At the end of each drone arm a motor housing sits on top of a thin-walled carbon tube, and this part holds the tube up against it. Take the point where the rotor's axis crosses the tube's axis as the datum, x outward, z up. The tube is 35 mm in diameter, has a glass ply on its outside and ends at x = 41.5. The housing's rim is at z = 21, with M3 threads at x = −33, 0 and 33, y = ±24. Two cradles up to 18 mm wide reach down from the housing onto the tube's top, and leads leave the tube there through a grommet 16.4 mm wide. A nozzle saddle with a 39.2 mm bore hangs below on the middle pair of screws, its ears touching at z = 17. The rotor lifts with up to 120 N and twists with 4.5 N m. The place is wet with spray, and 4,000 are needed each year.

Too much squeeze would crush a thin tube, so the part is a long strap that stops against the housing. Its section is constant, so I extrude it in 6063-T6, saw it to 89 mm and drill six holes. Then it is anodised: bare aluminium against carbon would corrode in the spray, and the anodising and the tube's glass ply keep the two apart.

The strap wraps the tube's underside with a 2 mm wall and a 35 mm bore. It is open at the top over 20 mm, which leaves at least 1 mm on each side of the cradles and more beside the lead grommet. Outside it measures 39 mm, inside the saddle's 39.2.

Flanges 3.7 mm thick run out to y = ±27.5 with their top at z = 20.7. When the cradles first touch the tube, 0.3 mm is left to the housing's rim. The screws close that gap and no more, so the squeeze is set by the shape and not by the fitter's torque. The 3.4 mm holes clear M3 screws.

The part in CadQuery (millimetres):

```python
"""Motor clamp. An extruded strap: its six screws draw the tube up against the drive housing's cradles."""

import cadquery as cq

TUBE_D = 35
TUBE_END, CLAMP_START, CLAMP_D = 41.5, -47.5, 39
CLAMP_MOUTH, CLAMP_FLANGE = 10, (17, 20.7)
POD_HALF, POD_SCREW_Y, POD_SCREW_XS = 27.5, 24, (-33, 0, 33)


def at_x(x):
    """The plane across X, drawn in y and z."""
    return cq.Workplane("YZ", origin=(x, 0, 0))


def mirrored(half):
    """A right half's points, and those of the left half in reverse."""
    return [*half, *[(-y, z) for y, z in half[::-1]]]


low, high = CLAMP_FLANGE
length = TUBE_END - CLAMP_START

flange = (
    at_x(CLAMP_START)
    .polyline(mirrored([(13, 10), (13, low), (POD_HALF, low), (POD_HALF, high)]))
    .close()
    .extrude(length)
    .edges("|X and (not >Y) and (not <Y) and (not <Z)")
    .fillet(1)
    .edges("|X and (>Y or <Y)")
    .fillet(0.5)
)
bore = at_x(CLAMP_START).circle(TUBE_D / 2).extrude(length)
mouth = at_x(CLAMP_START).center(0, 15).rect(2 * CLAMP_MOUTH, 30).extrude(length)
screw_holes = (
    cq.Workplane("XY", origin=(0, 0, low))
    .pushPoints([(x, y) for x in POD_SCREW_XS for y in (-POD_SCREW_Y, POD_SCREW_Y)])
    .circle(3.4 / 2)
    .extrude(5)
)

result = (
    at_x(CLAMP_START)
    .circle(CLAMP_D / 2)
    .extrude(length)
    .union(flange)
    .cut(bore)
    .cut(mouth)
    .cut(screw_holes)
)
```
